We need one cross piece a year to tie a walking robot's two front leg drives to the two hinges of its body joint, with all positions taken from its centre. The hinges sit behind it, 25 mm high and reaching 48.1 mm out (44.1 mm where they touch it, as that edge has a 4 mm bevel), each with M2 threads 8.6 and 32.6 mm out, 6 mm above and below; a neck strip 30 mm wide stands in front and shares the inner threads. The drives' clips, also 25 mm high, sit in front with seats for four M2 inserts on a 16 mm circle centred 57 mm out (top, bottom, inner, outer), their screws come from behind with 4 mm heads, the spokes turn 78 mm out, and a snagged foot pushes 17 N fore or aft, 81 mm out and 103 mm down.

Everything bolts to one plane, so this is a flat plate: 6061-T6 aluminium, 140 x 30 x 2 mm, laser-cut with all its holes. At 30 mm it covers the 25 mm hinges and clips, and its ends stay 8 mm inside the spokes.

The snagged foot loads it hardest when it pulls the plate off the hinge, at the outer hinge screws, 48 mm inside the leg. Their holes leave 25.2 mm of width. Bending is 17 x 48 / 16.8 mm³ = 49 MPa. The twist of 17 x 103 = 1,750 N mm gives 3 x 1,750 / (25.2 x 2²) = 52 MPa in shear. Both act at once, and together count as √(49² + 3 x 52²) = 103 MPa. The alloy yields at about 270 MPa, so 2 mm is ample.

Each clip gets three screws, not four. The inner one would lie 49 mm out. The hinge's bevel would clear its head, but the hinge's side, at 48.1 mm, runs back only 0.9 mm from its axis, so a 3 mm driver couldn't reach it with the plate on the hinges. The holes are 2.4 mm, which gives the M2 screws room to line up.

CAD program (OpenSCAD, mm):

```openscad
// Front plate.

$fn = 96;

M2_HOLE = 2.4;
PITCH = 8;
DIAMOND = [[PITCH, 0], [0, PITCH], [0, -PITCH], [-PITCH, 0]];  // a clip's four M2 seats on a 16 mm circle: outer, top, bottom, inner
HORN_FACE = 21;
ANGLE_LONG = 20;
HINGE_LEG = 3.5;
HINGE_HOLE_X = 6;
BODY_HINGE_BOLT_ZS = [2 * PITCH, -PITCH];
FRAME_W = 74;
OUTER_Y = FRAME_W / 2 + ANGLE_LONG;  // middle of a drive's clip
JOINT_Y = HORN_FACE + HINGE_LEG + 0.1;
STRIP_W = 30;
STRIP_T = 2;
STRIP_CORNER = 1.5;
FRONT_PLATE_L = 140;
HINGE_BOLT_YS = [for (z = BODY_HINGE_BOLT_ZS) JOINT_Y - z];

// x runs across the robot, y upward; holes are [x, y, diameter] of the right half.
module cross_plate(length, holes) {
    linear_extrude(STRIP_T)
        difference() {
            offset(r = STRIP_CORNER)
                square([length - 2 * STRIP_CORNER, STRIP_W - 2 * STRIP_CORNER], center = true);
            for (h = holes, side = [-1, 1])
                translate([side * h[0], h[1]])
                    circle(d = h[2]);
        }
}

module front_plate() {
    clip = [for (i = [0:2]) [OUTER_Y + DIAMOND[i][0], DIAMOND[i][1], M2_HOLE]];
    hinge = [for (x = HINGE_BOLT_YS, s = [-1, 1]) [x, s * HINGE_HOLE_X, M2_HOLE]];
    cross_plate(FRONT_PLATE_L, concat(clip, hinge));
}

front_plate();
```
